Stator core for the motor of a turbomolecular pump. A two-pole magnet turns inside it at 60,000 rpm, so the field alternates at 1 kHz. Sizes in mm, z up from the ledge on which the core stands.

- Motor housing: bore 50 (H7), 16.5 high, with a ledge 0.5 wide at the bottom. The core gives off its heat there.
- Magnet with its sleeve: 19.5 across, from z −7.5 to z 16.5.
- Winding: three phases, coils of six parallel 0.5 mm wires, with 0.25 mm liners in the core. Its end turns lie between 24.5 and 45 across, 7 high at each end.

The drive gives up to 42 V and 7 A. We expect 0.03 Nm at 5.5 A, still to be tested. The winding may reach 70 °C, in a foreline vacuum of 4 mbar with oil vapour. Plan for 1,500 a year.

At 1 kHz eddy currents would heat solid iron, and their loss grows with the square of the sheet's thickness. I therefore stamp the core from 0.2 mm NO20 sheet: 80 sheets make 16 mm. They are bonded, since welds would join the sheets electrically, and the stack is coated with epoxy, but not on its outside: the housing's bore leaves as little as 0.015 mm a side there, too little for a coat. The outside is masked and stays bare for the bond.

- **Twelve slots.** With two poles and three phases that is two slots per pole and phase.
- **Bore, 21 mm.** It leaves 0.75 mm round the magnet's sleeve.
- **Teeth and back.** Each tooth gathers the field of π × 21 / 12 = 5.5 mm of bore into 2.5 mm, a factor of 2.2. The 4.5 mm back carries half of one pole's field, 10.5 / 4.5 = 2.3 times as dense as in the gap. Neither saturates much before the other.
- **Slots, from 24.5 to 41 mm.** Each offers about 50 mm² before lining. A 1.6 mm mouth lets the 0.5 mm wires in.
- **Outside, 49.97 mm.** It slides into the 50 mm bore with room for a thin bond.

The part in CadQuery (millimetres):

```python
"""Motor core."""

import cadquery as cq

PLAY = 0.03
CORE_D, CORE_BORE, CORE_H, SLOTS, SLOT_IN, SLOT_OUT, TOOTH_W, SLOT_MOUTH = 50, 21, 16, 12, 24.5, 41, 2.5, 1.6

teeth = (
    cq.Workplane("XY")
    .polarArray((SLOT_IN + SLOT_OUT) / 4, 0, 360, SLOTS)
    .rect(SLOT_OUT - SLOT_IN, TOOTH_W)
    .extrude(CORE_H)
)

slot_rooms = (
    cq.Workplane("XY")
    .circle(SLOT_OUT / 2)
    .circle(SLOT_IN / 2)
    .extrude(CORE_H)
    .cut(teeth)
)

slot_mouths = (
    cq.Workplane("XY")
    .polarArray(CORE_BORE / 2, 180 / SLOTS, 360, SLOTS)
    .rect(2 * (SLOT_IN - CORE_BORE), SLOT_MOUTH)
    .extrude(CORE_H)
)

result = (
    cq.Workplane("XY")
    .circle((CORE_D - PLAY) / 2)
    .circle(CORE_BORE / 2)
    .extrude(CORE_H)
    .cut(slot_rooms)
    .cut(slot_mouths)
)
```
